- Seals the flat lid of a filter can that is opened at each element change. A fitter must be able to get hold of the seal and lift it off by hand.
- Datum: can axis and the rim's top face.
- Rim: 5 mm steel plate, 420.4 mm bore, 470 mm outside.
- Lid: 5 mm steel plate, 470 mm outside.
- Bolts: eight M8 x 25 on a 445 mm circle, tightened to 9 N m, about 5.6 kN each. Under the rim they need 6.8 mm for the lock nut and 2.5 mm of thread beyond it.
- Both plates bend a little between the bolts, which are 170 mm apart.
- Pressure: 50 kPa gauge without leaking; it lifts the lid with about 7 kN.
- Contact with mineral oil mist and water vapour, 5 to 80 °C.
- Nothing may reach more than 350 mm from the axis.
- 300 a year, which does not pay for a mould.

Thin plates that bend between bolts need a thick, soft seal that follows them. This one is 6 mm nitrile sheet of 40 Shore A; nitrile stands mineral oil. A steel-rule die cuts it in one stroke, with no mould.

The bolts squeeze it to about 5.2 mm, or 13%. The bolt length allows 25 - 5 - 5 - 6.8 - 2.5 = 5.7 mm between the plates, so the lock nuts still grip fully.

The bore is 424 mm, 1.8 mm back from the rim's edge all round. Up to the lid's edge that gives a land 23 mm wide. The eight 9 mm holes leave 6 mm of rubber on the pressure side. Eight bolts give 45 kN; less the 7 kN of lift, 38 kN stays on 31,800 mm², 1.2 MPa on average. Midway between bolts it is less, and to be tested.

The outside is 484 mm, 7 mm proud of the lid. A tapered tail between two bolts reaches 296 mm from the axis, well inside the 350 mm limit, and gives the fitter something to pull.

The model, in CadQuery:

```python
"""Lid gasket."""

import cadquery as cq

LID_D, LID_PCD, LID_HOLE, LID_BOLTS = 470, 445, 9, 8
GASKET_D = 484
GASKET_BORE = 424
GASKET_T = 6
TAIL_R, TAIL_ROOT, TAIL_TIP, TAIL_ANGLE = 292, 24, 10, 16

ring = (
    cq.Workplane("XY")
    .circle(GASKET_D / 2)
    .circle(GASKET_BORE / 2)
    .polarArray(LID_PCD / 2, 0, 360, LID_BOLTS)
    .circle(LID_HOLE / 2)
    .extrude(GASKET_T)
)

# handling tail
tail = (
    cq.Workplane("XY")
    .transformed(rotate=(0, 0, TAIL_ANGLE))
    .moveTo(TAIL_R, TAIL_TIP / 2)
    .lineTo(LID_D / 2, TAIL_ROOT / 2)
    .lineTo(LID_D / 2, -TAIL_ROOT / 2)
    .lineTo(TAIL_R, -TAIL_TIP / 2)
    .tangentArcPoint((TAIL_R, TAIL_TIP / 2), relative=False)
    .close()
    .extrude(GASKET_T)
)

result = ring.union(tail)
```
